A sliding carrying handle sits between the two heads of a 12.9 kg pump. One guide on each side of it leads it and stops its rise. Make 6,000 a year.

Datum: the middle of the housing's top face, between the heads, y toward this guide's head. The handle's flat side lies at y = 12 and is 102 mm wide. Two lugs stand 4 mm out from it at x = ±45.25. They are 3 mm wide and 11 mm high, lean 1.2 mm inward, start at z = 1 and rise 43 mm. The head is a hexagon, 104 mm across flats and 59 mm high, centred at y = 83 with a corner toward the handle. M5 tapped holes lie at (±26, 24).

The guide should fill the space up to the head's top. Jerked at one end with three times the pump's weight, a lug pushes up with 190 N. The surface is wiped with ethanol.

The lugs' upward push decides the material: glass-filled polyamide, moulded as a hollow block with 2.5 mm walls, open below and toward the head.

Its face stands at y = 12.3 at the foot, 0.3 mm from the handle. Two tracks, 5.5 mm wide at the foot, are cut through that wall for the leaning lugs. They end at z = 55, exactly where the lugs' tops arrive after 43 mm. The 4 mm of wall above takes the load in shear: 190 / (2 x 4 x 2.5) = 9.5 MPa.

The roof's back edge follows the hexagon with at least 0.6 mm of room. Long M5 screws pass through two full-height posts, so they press on a column and not on the thin roof; their heads sink 6 mm deep. A rib ties each post to the front wall. The walls have draft along z.

The part in FreeCAD (millimetres):

```python
"""Handle guide."""

import FreeCAD as App
import Part
from FreeCAD import Vector
import math

width = 122
foot_h = 8
base_h = 33
seam_z = foot_h + base_h
deck_z = seam_z + width
head_y = 83
head_af = 104
head_r = 6
seat_h = 21
inter_t = 13
head_t = 20
top_t = 5
clamp_z = deck_z + seat_h
valve_z = clamp_z + inter_t
top_z = valve_z + head_t + top_t
handle_w = 102
handle_h = top_z - deck_z
handle_rise = 43
leg_foot = 11.5
lug_w, lug_h, lug_lean, lug_x = 3, 11, 1.2, (handle_w - leg_foot) / 2  # leaning, so that only the lifted side takes the cocking
guide_w, guide_y, guide_end, guide_wall, guide_screw = 103, 12.3, 51, 2.5, (26, 24)


def pin(d, z0, z1, draft=1, at=(0, 0)):
    """A round pin of d at z0 that narrows toward z1."""
    length = abs(z1 - z0)
    end_r = d / 2 - length * math.tan(math.radians(draft))
    return Part.makeCone(d / 2, end_r, length, Vector(at[0], at[1], z0), Vector(0, 0, z1 - z0))


def outline(centres, r):
    """A closed wire with equal turns of radius r about the centres, counterclockwise from +x."""
    if not r:
        return Part.makePolygon(centres + centres[:1])
    turn = 360 / len(centres)
    arcs = [Part.makeCircle(r, c, Vector(0, 0, 1), i * turn, (i + 1) * turn) for i, c in enumerate(centres)]
    edges = []
    for arc, following in zip(arcs, arcs[1:] + arcs[:1]):
        start = arc.valueAt(arc.LastParameter)
        end = following.valueAt(following.FirstParameter)
        edges += [arc, Part.makeLine(start, end)]
    return Part.Wire(edges)


def slab(size, r, z0, z1, draft=0, at=(0, 0)):
    """A rounded rectangle at z0 that narrows toward z1."""
    wires = []
    for z in (z0, z1):
        inset = abs(z - z0) * math.tan(math.radians(draft))
        corner_r = r - inset if r else 0
        dx = size[0] / 2 - inset - corner_r
        dy = size[1] / 2 - inset - corner_r
        centres = [Vector(at[0] + i * dx, at[1] + j * dy, z) for i, j in ((1, 1), (-1, 1), (-1, -1), (1, -1))]
        wires.append(outline(centres, corner_r))
    return Part.makeLoft(wires, True, True)


def hexagon(af, r, z):
    """The head's outline at z, with corners of radius r."""
    reach = (af / 2 - r) / math.cos(math.radians(30))
    angles = [math.radians(30 + 60 * i) for i in range(6)]
    return outline([Vector(reach * math.cos(a), head_y + reach * math.sin(a), z) for a in angles], r)


def guide_block():
    """A guide's outside: it fills the room between the handle and one head."""
    block = slab((guide_w, guide_end - guide_y), 0.8, 0, handle_h, 0.5, (0, (guide_end + guide_y) / 2))
    grow = handle_h * math.tan(math.radians(0.5))
    head = Part.makeLoft([
        hexagon(head_af + 1.2, head_r, 0),
        hexagon(head_af + 1.2 + 2 * grow, head_r + grow, handle_h),
    ], True, True)
    block = block.cut(head)
    for side in (-1, 1):
        edge = Part.makeBox(3, 100, 3, Vector(side * (guide_w / 2 - 1) - 1.5, 0, handle_h - 2))
        rounding = Part.makeCylinder(2.01, 100, Vector(side * (guide_w / 2 - 2.5), 0, handle_h - 2), Vector(0, 1, 0))
        block = block.cut(edge.cut(rounding))
    return block


x, y = guide_screw
room_top = handle_h - guide_wall
room = slab((guide_w - 2 * guide_wall, guide_end), 1.5, 0, room_top, 0.5, (0, guide_y + guide_wall + guide_end / 2))
room = room.makeFillet(0.8, [e for e in room.Edges if abs(e.CenterOfMass.z - room_top) < 0.01])
for sx in (-x, x):
    room = room.cut(pin(10.6, handle_h, 0, 0.5, (sx, y)))
    room = room.cut(pin(14, handle_h, handle_h - 9, at=(sx, y)))
    room = room.cut(slab((2.6, y - guide_y), 0, handle_h, 0, 0.5, (sx, (guide_y + y) / 2)))

guide = guide_block().cut(room)
for sx in (-x, x):
    guide = guide.cut(pin(6.4, handle_h, 0, 0.5, (sx, y)))
    guide = guide.cut(pin(10.2, handle_h, handle_h - 6, at=(sx, y)))

# the lugs' tracks
track_h = lug_h + 1 + handle_rise
foot = (lug_w + lug_lean + 1.3) / 2
tip = foot - track_h / math.tan(math.radians(89.45))
for cx in (-lug_x, lug_x):
    corners = [(cx - foot, 0), (cx + foot, 0), (cx + tip, track_h), (cx - tip, track_h), (cx - foot, 0)]
    profile = Part.Face(Part.makePolygon([Vector(px, guide_y - 1, pz) for px, pz in corners]))
    guide = guide.cut(profile.extrude(Vector(0, guide_wall + 2, 0)))

result = guide.removeSplitter()
Part.show(result)
```
